600 a year, two to a robot: supports that carry a wire feeder above a steel deck on the robot's elbow.

Datum is the deck's centre line, x along it. The deck is a steel tube 120 mm wide, x −135 to 152, and its top is flat out to y ±56. The feeder stands on four insulating feet, 24 mm across, at x −93 and 88, y ±58. Each has an M8 stud that points down 18 mm from the foot's base. Its nut, 13 mm across flats and 6.8 mm high, must go on from the side once the feeder is in place.

The elbow tips the feeder onto its back. Worked out at twice the feeder's weight, each foot then pushes or pulls with up to 80 N along its stud. Stay within y ±75, the feeder's own width. Keep the middle of the deck clear for its fixing screws. Dry workshop, spatter.

The feet stand at y 58, past the flat of the deck, so bolting them straight down leaves no room for nuts. A channel on its side lifts them and stays open outward for a spanner. It is laser-cut from 3 mm S235, bent twice and welded to the deck.

- Height 31 mm: below the upper flange's top come the 18 mm stud, a 6.8 mm nut to slip under it and the 3 mm lower flange. About 3 mm stays free.
- Flange 30 mm: the hole lies 18 mm from the web's back, so the 24 mm foot sits between the end of the bend and the edge.
- Length 231 mm: 25 mm past the middle of each 9 mm hole.

The holes lie evenly about the middle, so the same rail turned round serves the other side.

The flange bends with 80 N × 16.5 mm. If only 30 mm of its length works, that is 29 MPa.

The model, in CadQuery:

```python
"""Feeder rail. About the middle of its length; the flanges point to +y."""

import cadquery as cq

CLEAR = {2.5: 2.9, 3: 3.4, 4: 4.5, 5: 5.5, 6: 6.6, 8: 9, 10: 11, 12: 14}  # clearance holes

RAIL_X, RAIL_H, RAIL_W, RAIL_T, RAIL_Y = (-118, 113), 31, 30, 3, 40
FEET = [(x, y) for x in (-93, 88) for y in (-58, 58)]

RAIL_MID = sum(RAIL_X) / 2
RAIL_L = RAIL_X[1] - RAIL_X[0]

channel = (
    cq.Workplane("XY", origin=(0, RAIL_T, RAIL_T))
    .box(RAIL_L, RAIL_W - RAIL_T, RAIL_H - 2 * RAIL_T, centered=(True, False, False))
    .edges("|X and <Y")
    .fillet(RAIL_T)
)

rail = (
    cq.Workplane("XY")
    .box(RAIL_L, RAIL_W, RAIL_H, centered=(True, False, False))
    .edges("|X and <Y")
    .fillet(2 * RAIL_T)
    .cut(channel)
    .copyWorkplane(cq.Workplane("XY", origin=(0, 0, RAIL_H)))
    .pushPoints([(x - RAIL_MID, y - RAIL_Y) for x, y in FEET if y > 0])
    .circle(CLEAR[8] / 2)
    .cutBlind(-RAIL_T)
)

result = rail
```
